We need the driven side of a walking robot's shin. The knee servo turns it at the top; at the bottom it holds the ankle pitch servo's horn. Twenty pieces a year.

Datum: the knee axis, with the ankle axis 57 mm below.
- At both axes a round nylon horn lies flat against the arm: 20 mm across, with four pilot holes for 2.2 mm tapping screws on a 14 mm circle. A central M3 screw with a 5.6 mm head fixes the horn to its shaft and must be reachable with the arm on.
- A cross plate joins this arm to its partner 26 mm below the knee. It has two tabs, 5 mm wide and 4 mm thick, 7 mm to each side of the centre line, and each is 4 mm long.
- The ankle turns 45° either way. Its block has a wall in the arm's path, whose nearest corner lies 11 mm behind the ankle axis and 12.6 mm below it.

Either servo can stall at 1.1 N m. Indoor classroom use; students should see through it.

Two horns and a clear view lead to a flat strip of clear acrylic, cut by laser. It is 4 mm thick, as long as the cross plate's tabs, and the horn holes are drilled in a jig.

At stall each of the four horn screws carries 1.1 / (4 × 0.007) = 39 N. On 4 mm of sheet that is 39 / (2.2 × 4) = 4.5 MPa under a 2.2 mm screw. The screw holes are 2.4 mm. A 6 mm hole on each axis lets the centre screw's head and the driver through.

The strip is 26 mm wide and runs 12 mm past both axes, so the whole horn is backed. The ankle end is rounded to 12 mm, the knee end only to 1.5 mm. A square ankle end would swing out to √(12² + 13²) = 17.7 mm and strike the ankle block's wall, whose corner is √(11² + 12.6²) = 16.7 mm from the axis; rounded, it reaches 13 mm.

Two closed slots take the cross plate's tabs, with 0.1 mm a side for cement. Bending in the leg's plane is worst there, at 1,100 / 287 = 3.8 MPa.

The part in build123d (millimetres):

```python
"""Shin horn arm. Origin on the knee axis, at mid-thickness; +x points down the leg, to the ankle."""

import math
from build123d import *

THIGH, SHIN = 80, 57
SHIN_T = 4
GAP = 0.1
CORNER = 1.5
HORN_CIRCLE = 14
HORN_CLEAR = 2.4
HORN_ACCESS = 6
NOSE = 12                        # round every axis
LIMB_W = 26
CROSS_Z = 26
CROSS_TAB = 5
CROSS_TABS = (-7, 7)


def span(x0, x1, y0, y1, mode=Mode.ADD):
    """A rectangle between two corners, in the open sketch."""
    with Locations(((x0 + x1) / 2, (y0 + y1) / 2)):
        Rectangle(abs(x1 - x0), abs(y1 - y0), mode=mode)


def slots(centres, width, height):
    """Slots for tabs of that size."""
    with Locations(*centres):
        Rectangle(width + 2 * GAP, height + 2 * GAP, mode=Mode.SUBTRACT)


def horn_holes(x=0, y=0):
    """The four screw holes of a horn on that axis."""
    r = HORN_CIRCLE / 2 * math.sqrt(0.5)
    return [(x + i * r, y + j * r) for i in (-1, 1) for j in (-1, 1)]


def holes(centres, d):
    with Locations(*centres):
        Hole(d / 2)


def horn_face(*axes, clearance=HORN_CLEAR):
    holes(axes, HORN_ACCESS)
    holes([hole for axis in axes for hole in horn_holes(*axis)], clearance)


LIMB_AXES = {"thigh": [(0, 0), (THIGH, 0)], "shin": [(0, 0), (SHIN, 0)]}


def shin_arm_outline():
    with BuildSketch() as outline:
        span(-NOSE, SHIN + NOSE, -LIMB_W / 2, LIMB_W / 2)
        fillet(outline.vertices().group_by(Axis.X)[-1], NOSE)
        fillet(outline.vertices().group_by(Axis.X)[0], CORNER)
        slots([(CROSS_Z, y) for y in CROSS_TABS], SHIN_T, CROSS_TAB)
    return outline.sketch


with BuildPart() as arm:
    extrude(shin_arm_outline(), SHIN_T / 2, both=True)
    horn_face(*LIMB_AXES["shin"])

result = arm.part
```
